Design the mouth of a small vacuum chamber that runs at up to 300 °C and meets reactive vapours. Datum: centre of the sealing face; x toward the hinge, y up, depth inward.

Behind it a tube of 80 mm outside and 74 inside is joined vacuum tight, its end 7 mm deep. A flat door 95 mm across closes on an 82 × 3.5 mm FFKM O-ring, which must stay with this part when the door opens. One M6 screw at x −55 pulls the door shut with 600 N, into a bronze nut 11 mm in diameter that goes in from behind.

The hinge bolts on at x 56 with two M4 at y ±11. Two M5 screws from below, at x ±42, y −50, carry the chamber; both sets lie 6 mm deep. A sample carrier slides out through the mouth; its keel's underside is at y −33.4 and should stay level. Yearly need: 40.

The tube, the vapours and the heat all point to 316L, since the joint to the tube is a weld. A plate 122 × 100 × 12 mm is milled, then electropolished with the finished weldment.

The O-ring sits in a dovetail groove on an 86.5 mm circle. Its 3.2 mm mouth is narrower than the 3.5 mm cord, so the ring can't follow the door. At 2.7 mm deep it is squeezed 23% when metal meets metal. A 6.5 mm entry for the cutter also vents the groove and lets a pick in.

From behind, a socket 80.2 mm wide and 5 mm deep centres the tube. Between its corner and the groove 4.3 mm of steel remain.

The mouth follows the 74 mm bore, but its bottom is a flat sill at y −33.7, 0.3 mm under the keel, which keeps the carrier level on its way out. A 1 mm chamfer leads it back in.

The nut's hole goes right through, so a collar on the nut can take the 600 N from behind.

CAD program (OpenSCAD, mm):

```openscad
// Chamber flange. The flat sill of its mouth lies under the sample carrier's keel, and keeps that level.
// z = 0 is the sealing face and z points outward, toward the door, so depths inward are negative.

$fn = 192;
eps = 0.01;

PITCH = [[4, 0.7], [5, 0.8]];
DRILL_POINT = 118;
BORE = 74;
CHAMBER_D = 80;
FLANGE_FRONT = 66;
FLANGE_REAR = 56;
FLANGE_HIGH = 100;
FLANGE_THICK = 12;
FLANGE_SOCKET = 5;
FLANGE_FEET = 84;
FLANGE_CORNER = 6;
MOUTH_LEAD = 1;
MOUTH_SILL = 33.7;
MOUTH_CORNER = 10;
TUBE_SOCKET = CHAMBER_D + 0.2;
GROOVE_D = 86.5;
GROOVE_MOUTH = 3.2;
GROOVE_FLOOR = 6.2;
GROOVE_DEEP = 2.7;
GROOVE_ANGLE = 60;
GROOVE_ENTRY = 6.5;
FORK_SCREWS = 22;
SCREW_OFF = 55;
DOOR_NUT = 11;

middle = -FLANGE_THICK / 2;

// Blind tapped hole along +z, drilled three pitches deeper; it ends in the drill's point.
module tap(size, depth) {
    pitch = lookup(size, PITCH);
    r = (size - pitch) / 2;
    deep = depth + 3 * pitch;
    rotate_extrude()
        polygon([
            [0, -eps], [size / 2, -eps], [size / 2, depth],
            [r, depth], [r, deep], [0, deep + r / tan(DRILL_POINT / 2)]
        ]);
}

// Its mouth is narrower than the ring's cord. The cutter's way in, at the top, vents both corners and admits a pick.
module dovetail_groove() {
    lip = (GROOVE_FLOOR - GROOVE_MOUTH) / 2 * tan(GROOVE_ANGLE) - GROOVE_DEEP;
    rotate_extrude()
        translate([GROOVE_D / 2, 0])
            polygon([
                [-GROOVE_MOUTH / 2, eps], [GROOVE_MOUTH / 2, eps],
                [GROOVE_MOUTH / 2, lip], [GROOVE_FLOOR / 2, -GROOVE_DEEP],
                [-GROOVE_FLOOR / 2, -GROOVE_DEEP], [-GROOVE_MOUTH / 2, lip]
            ]);
    translate([0, GROOVE_D / 2, -GROOVE_DEEP])
        cylinder(d = GROOVE_ENTRY, h = GROOVE_DEEP + eps);
}

module flange_plan() {
    offset(r = FLANGE_CORNER) offset(delta = -FLANGE_CORNER)
        translate([-FLANGE_FRONT, -FLANGE_HIGH / 2])
            square([FLANGE_FRONT + FLANGE_REAR, FLANGE_HIGH]);
}

module mouth_plan() {
    offset(r = MOUTH_CORNER) offset(delta = -MOUTH_CORNER)
        difference() {
            circle(d = BORE);
            translate([-BORE / 2, -MOUTH_SILL - BORE])
                square(BORE);
        }
}

module mouth() {
    translate([0, 0, -FLANGE_THICK - eps])
        linear_extrude(FLANGE_THICK + 2 * eps)
            mouth_plan();

    // Chamfered lead
    hull() {
        translate([0, 0, -MOUTH_LEAD])
            linear_extrude(eps)
                mouth_plan();
        linear_extrude(eps)
            offset(delta = MOUTH_LEAD)
                mouth_plan();
    }
}

difference() {
    translate([0, 0, -FLANGE_THICK])
        linear_extrude(FLANGE_THICK)
            flange_plan();

    mouth();

    translate([0, 0, -FLANGE_THICK - eps])
        cylinder(d = TUBE_SOCKET, h = FLANGE_SOCKET + eps);

    dovetail_groove();

    translate([-SCREW_OFF, 0, -FLANGE_THICK - eps])
        cylinder(d = DOOR_NUT, h = FLANGE_THICK + 2 * eps);

    for (side = [-1, 1]) {
        translate([FLANGE_REAR, side * FORK_SCREWS / 2, middle])
            rotate([0, -90, 0])
                tap(4, 8);
        translate([side * FLANGE_FEET / 2, -FLANGE_HIGH / 2, middle])
            rotate([-90, 0, 0])
                tap(5, 11);
    }
}
```
